- Two of these form the walls of a short sensor boom behind a truck's mast head.
- Datum: x = 0 at the rear face of the boom's root plate, positive away from the mast; z = 0 at the boom's underside.
- Root plate: spans z = -7 to 83.
- A folded 6 mm sheet between the walls carries the sensors. A lidar's 60 mm square post stands on it at x = 187, z = 105, and must be upright.
- An obstacle scanner sits on the end face, centred at x = 265, z = 44, and must look 20° below level.
- A lamp's plate lies between the walls at z = 0 to 8, from x = 167 to 232.
- Carried: about 6 kg in all; allow for 10 g of shock.
- 240 a year, indoors.

The walls set the angles of both sensors, so their outline must be exact while their load is small. Laser-cut 6 mm S235 gives the outline directly, and the sheet, root and lamp plates are welded to it.

- The top is level from x = 123 to 273, longer than the post's foot on both sides.
- The end face leans in by 20°, which aims the scanner without wedges.
- At the root the wall is 75 mm high, inside the root plate with room for the welds. It rises to 105 mm at the level part.
- The underside is straight and meets the lamp's plate.
- The two upper corners are rounded by 10 mm.

At 10 g, 6 kg acts with 590 N. Its centre lies beyond the post, as the scanner and lamp sit farther out, so all of it is taken at the scanner's seat: 590 N x 265 mm = 156 N m. Two sections of 6 x 75 mm take this at 14 MPa.

CAD program (OpenSCAD, mm):

```openscad
// Boom side, drawn in the truck's coordinates: the brief's x = 0 is x = 38 here, and its z = 0 is z = 2140. The top bar is the mast's bar that the root plate is bolted to.

$fn = 96;

TOP_BAR_X = [-30, 30];
TOP_BAR_Z = [2145, 2215];
BOOM_T = 6;
BOOM_TOP = 2245;
BOOM_ROOT_T = 8;
BOOM_X = TOP_BAR_X[1] + BOOM_ROOT_T;
BOOM_KNEE = 160;
BOOM_NOSE = 325;
NOSE_TILT = 20;
BOOM_FLOOR_Z = 2140;

function unit(v) = v / norm(v);
function spot(corner) = [corner[0], corner[1]];

// The arc of radius r that rounds the corner at p, between its neighbours a and b.
function rounded(a, p, b, r) =
    let (
        u = unit(a - p),
        v = unit(b - p),
        half = acos(u * v) / 2,
        centre = p + unit(u + v) * r / sin(half),
        start = p + u * r / tan(half) - centre,
        from = atan2(start[1], start[0]),
        sweep = sign(cross(v, u)) * (180 - 2 * half),
        steps = ceil($fn * abs(sweep) / 360)
    )
    [for (i = [0:steps]) centre + r * [cos(from + sweep * i / steps), sin(from + sweep * i / steps)]];

// A closed outline; a corner is [u, v], or [u, v, radius] if it is rounded.
module outline(corners) {
    n = len(corners);
    polygon([
        for (i = [0:n - 1])
            let (p = spot(corners[i]))
            each len(corners[i]) > 2
                ? rounded(spot(corners[(i + n - 1) % n]), p, spot(corners[(i + 1) % n]), corners[i][2])
                : [p]
    ]);
}

// x and z of a point on the boom's nose, so far down from its top edge.
function nose_spot(down) = [BOOM_NOSE - down * sin(NOSE_TILT), BOOM_TOP - down * cos(NOSE_TILT)];

module side() {
    corners = [
        [BOOM_X, BOOM_FLOOR_Z],
        [BOOM_X, TOP_BAR_Z[1]],
        [BOOM_KNEE, BOOM_TOP, 10],
        concat(nose_spot(0), [10]),
        nose_spot((BOOM_TOP - BOOM_FLOOR_Z) / cos(NOSE_TILT))
    ];
    rotate([90, 0, 0])
        linear_extrude(height = BOOM_T, center = true)
            outline(corners);
}

side();
```
